Where a landing strut meets its skid, this fitting joins the two at right angles. With the skid's axis as datum, the skid is a 16 mm tube and the strut a 20 mm tube whose end stops 10.5 mm above that axis; a separate cap closes round the skid from below, with M3 screws at 12 mm to each side of the skid and 9 mm each way along it, and its face lies 0.3 mm below the axis. A hard landing pushes the skid up with 140 N, 208 mm along from the joint. The skid must be replaceable on its own, the strut may stay with this fitting for good, and 800 a year are wanted.

Only the skid has to come off, so the two joints differ. The skid lies in a half-round seat and is clamped. The strut is bonded, which needs no slit, lug or screws.

The strut's barrel is 23 mm outside and bored 20.2 mm, for 0.1 mm of epoxy all round. It is 29.5 mm deep, so even 140 N × 208 mm = 29 N m presses its ends with only 6 × 29,000 / (20 × 29.5²) = 10 MPa. The bore's floor leaves 2.5 mm of metal over the skid.

The foot is 30 x 25 mm, with 5 mm of thread for each M3 screw. Its face stops 0.3 mm above the skid's axis, so a 0.6 mm gap remains and the screws grip the tube before the faces meet. A 16 mm rib blends the foot into the barrel. It is milled from 6061-T6, with the skid's seat reamed as a full hole and opened when the foot is faced.

The model, in build123d:

```python
"""Tee."""

import math
from build123d import *

M3 = 3
LEAD_IN = 0.5
POCKET_R = 5
SKID_D = 16
SPLIT = 0.3  # each half of a split clamp stops short of the tube's middle by this
TEE_D, TEE_BORE, TEE_H, TEE_SEAT = 23, 20.2, 40, 10.5  # 0.1 of epoxy all round
TEE_L, TEE_W, TEE_RIB_W, TEE_EAR_TOP, TEE_EDGE_R = 25, 30, 16, 5.3, 2
TEE_SCREWS = [(x, y) for x in (-12, 12) for y in (-9, 9)]  # from below
HANGING = (Align.CENTER, Align.CENTER, Align.MAX)
SIGNS = (-1, 1)


def mouth(d, size=LEAD_IN):
    """A lead-in chamfer on the bore below each current location."""
    Cone(d / 2, d / 2 + size, size, align=HANGING, mode=Mode.SUBTRACT)


def corners(sketch, *points):
    return [sketch.vertices().sort_by_distance((x, y, 0))[0] for x, y in points]


def slab(x0, x1, y0, y1, radius=0):
    """A rectangle by its sides."""
    with BuildSketch() as sketch:
        with Locations(((x0 + x1) / 2, (y0 + y1) / 2)):
            Rectangle(x1 - x0, y1 - y0)
        if radius:
            fillet(sketch.vertices(), radius)
    return sketch.sketch


def tee_foot_outline():
    return slab(-TEE_W / 2, TEE_W / 2, -TEE_L / 2, TEE_L / 2, TEE_EDGE_R)


def tee_rib_outline():
    meet = math.sqrt(TEE_D ** 2 - TEE_RIB_W ** 2) / 2
    with BuildSketch() as sketch:
        Circle(TEE_D / 2)
        Rectangle(TEE_RIB_W, TEE_L)
        fillet(corners(sketch, *[(i * TEE_RIB_W / 2, j * meet) for i in SIGNS for j in SIGNS]), POCKET_R)
    return sketch.sketch


with BuildPart() as tee:
    extrude(Plane.XY.offset(SPLIT) * tee_foot_outline(), TEE_EAR_TOP - SPLIT)
    extrude(Plane.XY.offset(TEE_EAR_TOP) * tee_rib_outline(), TEE_SEAT - TEE_EAR_TOP)
    with Locations((0, 0, TEE_H)):
        Cylinder(TEE_D / 2, TEE_H - TEE_SEAT, align=HANGING)
        Hole(TEE_BORE / 2, TEE_H - TEE_SEAT)
        mouth(TEE_BORE)
    with Locations(Plane.XZ):
        Hole(SKID_D / 2)
    with Locations(*TEE_SCREWS):
        Hole(M3 / 2)

result = tee.part
```
